A blower feeds clean room air to a flat HEPA filter. Between them sits a box that spreads the air and also presses the filter onto its seat.

Datum: the filter's centre and the top of its squeezed upper gasket.

- Filter: 1,118 x 381 mm, with a sealing frame 20 mm wide.
- Blower outlet: 148 x 170 mm inside, centred 313 mm to the right and 15 mm toward the front. The blower is welded on top.
- Splitter: a bent sheet, welded across the inside of the box under that outlet, turns part of the jet to the left.
- Clamping: four rods pull down with 400 N each, two at each short end, through lugs welded to the box.
- Overhead: a fixed floor 177 mm above the datum, from the left end to 202 mm right of the centre; the blower stands beyond it. The box must rise 26 mm to come off the rods.
- Flow: 0.18 m³/s, dry, prefiltered.
- Yearly need: 400.

The room overhead leaves 177 - 26 = 151 mm. I make the box 129 mm deep. Most of the air has to travel toward the far left end, about 0.14 m³/s through a section of 343 x 129 mm, so it moves at about 3 m/s, against 7 m/s in the blower's outlet.

The body is 1,080 x 343 mm. Lips bent outward by 19 mm bring the rim to 1,118 x 381, the filter's own size, so they press on its frame and leave the pleats open. They also stiffen the long sides between the lugs. They stop at the ends of the walls, though, and alone would leave a square of 20 x 20 mm open at each corner of the rim: nothing would press the gasket there, and air would leak out. So a 1.2 mm piece fills each square, welded gas-tight to both lips and ground flush with their pressing face.

A window of 148 x 170 mm matches the blower's outlet.

The air is dry and clean, so 1.2 mm DC01 with powder coat does the job for less than stainless. The box is laser cut and bent, its corners are welded gas-tight, and it is coated after the blower's housing, the splitter and the lugs are welded on.

The model, in build123d:

```python
"""Plenum, drawn upside down: open side up, +Y toward the front. Its lips press the supply filter's gasket.

The origin is the middle of the closed side's outer face, which in use lies 129 mm above the datum.
"""

from itertools import pairwise
from math import atan2, cos, degrees, hypot, radians, sin, tan
from build123d import *

RIGHT, REAR, UP = Vector(1, 0, 0), Vector(0, 1, 0), Vector(0, 0, 1)
ON = (Align.CENTER, Align.CENTER, Align.MIN)
CUT = Mode.SUBTRACT
T, SKIN = 1.5, 1.2  # 16 gauge stainless, 18 gauge coated steel; bends have one thickness of radius
SHELF_S = 888
SUPPLY_FILTER = (1118, 381, 75)
SQUEEZED = 4
FILTER_N = 225
PLENUM_S, PLENUM_LIP = 1100, 19
PLENUM = (SUPPLY_FILTER[0] - 2 * PLENUM_LIP, SUPPLY_FILTER[1] - 2 * PLENUM_LIP, PLENUM_S - SHELF_S - SUPPLY_FILTER[2] - 2 * SQUEEZED)
FAN_X = 433
FAN_N = 125
FAN_S = 1270
SCROLL_W = 170
SCROLL = [(-45, PLENUM_S - FAN_S), (-45, -125), (140, -125), (140, 165), (-195, 165), (-195, PLENUM_S - FAN_S)]


def at(x, y, z, way=UP, along=None):
    """A place whose z points the given way."""
    return Location(Plane((x, y, z), x_dir=along, z_dir=way))


def window(u, v, radius=3, mode=CUT):
    """A rounded rectangle between two limits each way, in a sketch."""
    with Locations((sum(u) / 2, sum(v) / 2)):
        RectangleRounded(max(u) - min(u), max(v) - min(v), radius, mode=mode)


def band(points, t, radii=None):
    """The section of a bent sheet: the points follow one face, with the metal on their left; radii are inside."""
    near = [Vector(p) for p in points]
    lefts = [UP.cross(b - a).normalized() for a, b in pairwise(near)]
    far = [p + (u + v) * (t / (1 + u.dot(v))) for p, u, v in zip(near, lefts[:1] + lefts, lefts + lefts[-1:])]
    bends = list(zip(radii or [t] * len(near), (u.cross(v).Z > 0 for u, v in pairwise(lefts))))
    with BuildSketch() as section:
        with BuildLine():
            FilletPolyline(near, radius=[r + t * left for r, left in bends])
            FilletPolyline(far, radius=[r + t * (not left) for r, left in bends])
            Line(near[0], far[0])
            Line(near[-1], far[-1])
        make_face()
    return section.sketch


def flange(a, b, up, height, t=T, angle=90, radius=None):
    """A flange bent toward up from the edge a to b of a sheet's underside; seen from up, the sheet lies to its left."""
    edge, turn = Vector(b) - Vector(a), radians(angle)
    out, corner = edge.cross(up).normalized(), (t + (radius or t)) * tan(turn / 2)
    with BuildPart() as bent:
        with BuildSketch(Plane(b, x_dir=out, z_dir=-edge)):
            add(band([(-1, 0), (corner, 0), (corner + height * cos(turn), height * sin(turn))], t, [radius or t]))
        extrude(amount=edge.length)
    return bent.part


def pan(length, width, depth, t, flare=(0, 0)):
    """A sheet with four walls folded up, their corners closed for welding; flare is how far the rim stands out."""
    half = (length / 2 - t, width / 2 - t)
    tilt = [atan2(depth - t, out) for out in flare]
    back = [t * tan(angle / 2) for angle in tilt]
    with BuildPart() as box:
        Box(2 * (half[0] - back[0]), 2 * (half[1] - back[1]), t, align=ON)
        for quarter in range(4):
            i, j, spin = quarter % 2, 1 - quarter % 2, Rot(0, 0, 90 * quarter)
            x, y, slant = half[i] - back[i], half[j] - back[j], hypot(depth - t, flare[i])
            add(flange((x, -y, 0), (x, y, 0), UP, 2 * back[i] + 1, t, degrees(tilt[i])).moved(spin))
            ends = [(half[j] + flare[j] * d / slant - 0.1, d) for d in (back[i] + 0.5, slant)]
            with BuildSketch(Plane(spin * at(half[i], 0, t, (sin(tilt[i]), 0, -cos(tilt[i])), REAR))):
                Polygon(*ends, *[(-u, d) for u, d in ends[::-1]], align=None)
            extrude(amount=t)
    return box.part


length, width, depth = PLENUM
wall = depth - 2 * SKIN
with BuildPart() as plenum:
    add(pan(length, width, wall, SKIN))
    for quarter in range(4):
        x, y = (length / 2 - SKIN, width / 2 - SKIN)[::1 - 2 * (quarter % 2)]
        add(flange((x, y - 0.1, wall), (x, 0.1 - y, wall), RIGHT, PLENUM_LIP + SKIN, SKIN).moved(Rot(0, 0, 90 * quarter)))
    corner = PLENUM_LIP + SKIN + 0.1  # pieces welded in between the lips' ends, flush with their pressing face
    with Locations((0, 0, depth - SKIN)), GridLocations(SUPPLY_FILTER[0] - corner, SUPPLY_FILTER[1] - corner, 2, 2):
        Box(corner, corner, SKIN, align=ON)
    with BuildSketch():
        window((FAN_X + SCROLL[-1][0] + SKIN, FAN_X + SCROLL[0][0] - SKIN), (FILTER_N - FAN_N, FILTER_N - FAN_N - SCROLL_W), 1, Mode.ADD)
    extrude(amount=SKIN, mode=CUT)

result = plenum.part
```
